- Foot of the turning pedestal that carries a bomb disposal robot's arm. Datum: the turning axis and this part's underside; x points forward.
- Below: a ring with a flat top out to radius 86 mm and a 109.6 mm spigot, 4 mm high. Ten M8 screws go down through it on radius 69.5 mm, every 30° except at 90° and 270° from x. In those two places stand M8 cap heads, 13 mm across and 8 mm high.
- A rotary union's flange, 109 mm across, fills the middle from 4 to 19 mm up.
- Above: two upright plates, 15 mm thick, with inner faces at y = ±79 mm, from x = −131 to 110 mm. Two lugs, 10 mm thick, start at y = ±15.5 mm.
- Around: a sheet skin, 262 mm square inside, with 8 mm front corner radii. It is held from each side at x = 105 mm, 10 mm up.
- Load with the arm at full stretch: 1,860 N·m of tipping moment. The rear half of each upright pulls up with 8.5 kN.
- Outdoors; 10 a year.

The uprights stand outside the ring of screws, so the plate has to carry their pull inwards. The rear half of each pulls with 8.5 kN, some 58 mm from the nearest screws. On about 140 mm of plate, 20 mm thick, that is 8,500 × 58 / 9,333 = 53 MPa, about half of what 6061 stands beside a weld.

I laser-cut it from weldable 6061 plate, then drill and tap it in a jig. The 20 mm also gives depth for two blind holes, 13.5 mm wide and 9 mm deep, over the standing screw heads. They let the base go on in two positions only, half a turn apart. The same thickness takes an M6 thread in each side edge for the skin.

The plate is 261.2 mm square, 0.4 mm clear of the skin on each side, with 10 mm front corners that clear its bends. The 110 mm bore centres on the spigot and lets the union's flange through.

The part in build123d (millimetres):

```python
"""Pedestal base."""

import math
from build123d import *

FIT_GAP = 0.4
RING_BOLTS = 12
RING_INNER_R = 69.5
PED_Z = 516
PED_BASE_T = 20
SKIN_T = 2
SKIN_R = 10
PED_HALF = 133
SKIRT_SCREW = (105, PED_Z + PED_BASE_T / 2)
PITCH = {3: 0.5, 4: 0.7, 5: 0.8, 6: 1, 8: 1.25, 10: 1.5, 12: 1.75, 20: 2.5}
CLEAR = {3: 3.4, 4: 4.5, 5: 5.5, 6: 6.6, 8: 9, 10: 11, 12: 13.5}
Y = Vector(0, 1, 0)
Z = Vector(0, 0, 1)
CUT = Mode.SUBTRACT


def facing(point, out, x=None):
    """The place at point whose z looks along out."""
    return Plane(origin=point, z_dir=out, x_dir=x).location


def polar(r, angle, centre=(0, 0)):
    return centre[0] + r * math.cos(math.radians(angle)), centre[1] + r * math.sin(math.radians(angle))


def ring(r, count, start=0, centre=(0, 0)):
    return [polar(r, start + 360 * k / count, centre) for k in range(count)]


def level(points, z, shift=(0, 0)):
    return [(x + shift[0], y + shift[1], z) for x, y in points]


def closed(bends):
    """The face inside straights that join bends, each a single point or an arc's three."""
    edges = [Edge.make_three_point_arc(*bend) for bend in bends if len(bend) == 3]
    edges += [Edge.make_line(a[-1], b[0]) for a, b in zip(bends, bends[1:] + bends[:1]) if (a[-1] - b[0]).length > 1e-6]
    return Face(Wire.combine(edges)[0])


def outline(*corners):
    """A polygon through corners (x, y) or (x, y, fillet radius)."""
    points, bends = [Vector(*c[:2]) for c in corners], []
    for k, (corner, p) in enumerate(zip(corners, points)):
        if len(corner) < 3 or not corner[2]:
            bends.append([p])
            continue
        a, b = (points[k - 1] - p).normalized(), (points[(k + 1) % len(points)] - p).normalized()
        half, r = math.acos(a.dot(b)) / 2, corner[2]
        bends.append([p + a * (r / math.tan(half)), p + (a + b).normalized() * (r / math.sin(half) - r), p + b * (r / math.tan(half))])
    return closed(bends)


def prism(face, z0, z1, plane=Plane.XY, mode=Mode.ADD):
    extrude(plane.offset(z0) * face, amount=z1 - z0, dir=plane.z_dir, mode=mode)


def rods(points, d, length, way=Z, mode=Mode.ADD):
    with Locations(*[facing(p, way) for p in points]):
        Cylinder(d / 2, length, align=(Align.CENTER, Align.CENTER, Align.MIN), mode=mode)


def holes(points, d, depth, out=Z):
    """Holes from points on a face that looks along out."""
    rods(points, d, depth, -out, CUT)


def tapped(points, m, depth, out=Z):
    """Blind threads, with the core hole two pitches deeper."""
    holes(points, m, depth, out)
    holes(points, m - PITCH[m], depth + 2 * PITCH[m], out)


GEAR_SCREWS = ring(RING_INNER_R, 2, 90)  # hold the ring gear while the pedestal is off
PEDESTAL_SCREWS = [(x, y) for x, y in ring(RING_INNER_R, RING_BOLTS) if abs(x) > 1]

with BuildPart() as base:
    half = PED_HALF - SKIN_T - FIT_GAP
    prism(outline((-half, -half, 3), (half, -half, SKIN_R), (half, half, SKIN_R), (-half, half, 3)), 0, PED_BASE_T)
    holes([Z * PED_BASE_T], 110, PED_BASE_T)
    holes(level(PEDESTAL_SCREWS, PED_BASE_T), CLEAR[8], PED_BASE_T)
    holes(level(GEAR_SCREWS, 0), 13.5, 9, -Z)  # the heads of the gear's two screws clock the base
    for s in (-1, 1):
        tapped([(SKIRT_SCREW[0], s * half, SKIRT_SCREW[1] - PED_Z)], 6, 13, Y * s)

result = base.part
```
